Oil goes into a vented hydraulic tank through a neck on its top, and that neck is the piece to design. The tank's top is a 3 mm aluminium wall with a 25 mm hole. A bought breather cap, 44 mm across, screws on with a female M32 × 1.5 thread 12 mm deep, and its 5 mm dipstick hangs down through the neck. The joint with the tank must stay oil-tight under vibration and on 35 degree slopes, and the cap must come off by hand in the field. Four a year.

The neck must join an aluminium wall for good and without leaks, so I weld it, and choose 6061 bar, which turns cleanly and welds to the tank. Everything is round, which makes it a lathe part.

A step of 24.8 mm drops into the 25 mm hole and centres the neck. It is as long as the wall is thick, so it doesn't stand proud inside. Above it a flange 38 mm across and 4 mm thick overlaps the hole by 6.5 mm all round and gives the weld a land that lies clear of the thread.

The M32 thread runs from the flange to the top, 32 mm above the tank; the cap uses the upper 12 mm. The 20 mm bore passes the dipstick with room to pour, and leaves 6 mm of wall under the thread's crests. Welding softens the metal near the flange, but the neck carries only its cap.

The part in OpenSCAD (millimetres):

```openscad
// Tank filler.

$fn = 96;

SHEET = 3.04;
FILLER_HOLE = 25;
FILLER_THREAD = 32;

// The [r, z] outline of a turned piece from corners [diameter, z] or [diameter, z, chamfer].
function chamfered(corners) =
    let (n = len(corners), points = [for (c = corners) [c[0] / 2, c[1]]])
    [for (k = [0 : n - 1])
        let (corner = corners[k], p = points[k])
        each len(corner) > 2
            ? [for (q = [points[(k + n - 1) % n], points[(k + 1) % n]])
                p + (q - p) / norm(q - p) * corner[2]]
            : [p]];

module half_section(corners) {
    polygon(chamfered(corners));
}

FILLER_H = 32;
FILLER = [
    [20, -SHEET],
    [FILLER_HOLE - 0.2, -SHEET, 0.5],
    [FILLER_HOLE - 0.2, 0],
    [38, 0],
    [38, 4, 0.5],
    [FILLER_THREAD, 4],
    [FILLER_THREAD, FILLER_H, 1],
    [20, FILLER_H, 0.5]
];

module filler() {
    rotate_extrude() half_section(FILLER);
}

filler();
```
